A hand, perhaps a wet one, has to pull a car charging connector free with up to 60 N, so the smooth PC-ABS shell on the right of its handle needs a surface that doesn't slip. Measured from the centre of the handle's front face, the shell offers a recess 1 mm deep and about 1400 mm² in area, 46.5 to 114.5 mm back and from 7.5 mm below to 23 mm above the axis, narrowing towards the tail; four 3.2 mm holes pass through its 2 mm floor and widen to 4 mm inside, at 54.5, 69, 83 and 97 mm back and 9, 8, 6 and 2 mm up. The surface lives outdoors at -25 to +50 °C, may meet 0.7 MPa under a car tyre (5000 N on 150 x 50 mm of handle), and is needed 30,000 times a year.

I mould this pad in TPE straight onto the shell, which saves gluing and fitting by hand. It fills the recess and stands 0.5 mm proud, 1.5 mm thick in all, so the fingers meet soft material before the hard shell.

Nine grooves, 1.4 mm wide at 6 mm pitch, run across the direction of pull and give the fingers edges to hold. They are 0.5 mm deep, which leaves 1 mm beneath them. Under a tyre the lands between them see 0.7 x 6 / 4.6 = 0.9 MPa.

The pull itself is light: 60 N / 1400 mm² = 0.04 MPa of shear. A lifted edge is the likelier trouble, so the melt runs through the four holes and fills their wider inner ends, which hold the pad even where its bond to the PC-ABS is poor.

The gate lies inside the handle, at the rearmost hole, so the grip shows no mark. A stub 1.6 mm across stays there.

The model, in FreeCAD:

```python
"""Right pad. x points right, y up and z back; the centre of the handle's front face is at z = 43 (HANDLE_Z)."""

import math

import FreeCAD as App
import Part
from FreeCAD import Vector

WALL = 3
CUP_FLOOR = 3.5
FLANGE_D = 68
FLANGE_Z = 39.5
TAIL, TAIL_D = App.Placement(Vector(0, -25, 188), App.Rotation(Vector(1, 0, 0), 28)), 44
HANDLE_Z = CUP_FLOOR + FLANGE_Z
SECTIONS = [((FLANGE_D / 2, HANDLE_Z), (-FLANGE_D / 2, HANDLE_Z), FLANGE_D), ((33.5, 54), (-34, 54), 67), ((32.5, 67), (-33.5, 67), 65),
            ((32, 80), (-31.5, 80), 61), ((31.5, 93), (-27, 91), 55), ((30.5, 106), (-20, 101), 47), ((28.5, 121), (-17, 112), 41),
            ((25, 138), (-18, 124), 38), ((19, 155), (-20.5, 137), 37), ((11.5, 171), (-26, 151), 38), ((3, 185), (-34, 164), 40.5),
            (*(tuple(TAIL.multVec(Vector(0, side * TAIL_D / 2, 0)))[1:] for side in (1, -1)), TAIL_D)]
ACROSS = Vector(1, 0, 0)
PAD_OUTLINE = [(-4, 157.5), (-7.5, 153), (-7, 142), (-4.5, 118), (-3.5, 104), (1, 94), (8.5, 89.5), (16, 90), (21.5, 95), (23, 108.5), (20.5, 120), (16.5, 131.5), (11.5, 141.5), (5.5, 150.5)]
PAD_PROUD, PAD_SUNK, PAD_MIDDLE, PAD_PITCH, PAD_GROOVES = 0.5, 1, 121, 6, 9
PAD_KEYS, KEY_D, SPRUE_D, SPRUE_STUB = [(9, 97.5), (8, 112), (6, 126), (2, 140)], 3.2, 1.6, 2.5


def handle_body(inset):
    wires = []
    for top, bottom, width in SECTIONS:
        top, bottom = Vector(0, *top), Vector(0, *bottom)
        up, side = (top - bottom) / 2 - (top - bottom).normalize() * inset, Vector(inset - width / 2, 0, 0)
        points = [(top + bottom) / 2 + side * math.cos(k * math.pi / 8) + up * math.sin(k * math.pi / 8) for k in range(16)]
        curve = Part.BSplineCurve()
        curve.interpolate(Points=points, PeriodicFlag=True, Parameters=[float(k) for k in range(17)])
        wires.append(Part.Wire([curve.toShape()]))
    return Part.makeLoft(wires, True, False, False, 8)


def pad_prism():
    outline = Part.BSplineCurve()
    outline.interpolate(Points=[Vector(5, y, z) for y, z in PAD_OUTLINE], PeriodicFlag=True)
    return Part.Face(Part.Wire([outline.toShape()])).extrude(Vector(FLANGE_D / 2, 0, 0))


def pad_room():
    """All that lies over the floor of a pad's recess."""
    room = pad_prism().cut(handle_body(PAD_SUNK))
    edges = [e for f in room.Faces if isinstance(f.Surface, Part.BSplineSurface) for e in f.Edges]
    return room.makeFillet(PAD_SUNK / 2, edges)


def key_places(inside):
    """On the inside of the right shell's wall."""
    places = []
    for y, z in PAD_KEYS:
        line = Part.makeLine(Vector(0, y, z), Vector(FLANGE_D, y, z)).common(inside)
        places.append(Vector(max(v.X for v in line.Vertexes), y, z))
    return places


def pad_key(place):
    """A hole through the wall, countersunk from inside, that the pad's melt fills."""
    sink = Part.makeCone(KEY_D / 2 + 1, KEY_D / 2, 2.7, place - ACROSS * 1.5, ACROSS)
    return sink.fuse(Part.makeCylinder(KEY_D / 2, WALL - 1.2, place + ACROSS * 1.2, ACROSS))


def pad_grooves():
    grooves = []
    for i in range(PAD_GROOVES):
        z = PAD_MIDDLE + (i - (PAD_GROOVES - 1) / 2) * PAD_PITCH
        grooves.append(Part.makeBox(FLANGE_D / 2, FLANGE_D, 1.4, Vector(0, -FLANGE_D / 2, z - 0.7)))
    return Part.makeCompound(grooves)


def make_right_pad():  # moulded onto the shell
    pad = pad_room().common(handle_body(-PAD_PROUD))
    pad = pad.cut(pad_grooves().cut(handle_body(0)))
    inside = handle_body(WALL)
    places = key_places(inside)
    keys = [pad_key(place).cut(inside) for place in places]
    # the sprue's stub
    stub = Part.makeCylinder(SPRUE_D / 2, SPRUE_STUB + 1, places[-1] - ACROSS * SPRUE_STUB, ACROSS)
    return pad.multiFuse(keys + [stub]).removeSplitter()


result = make_right_pad()
Part.show(result)
```
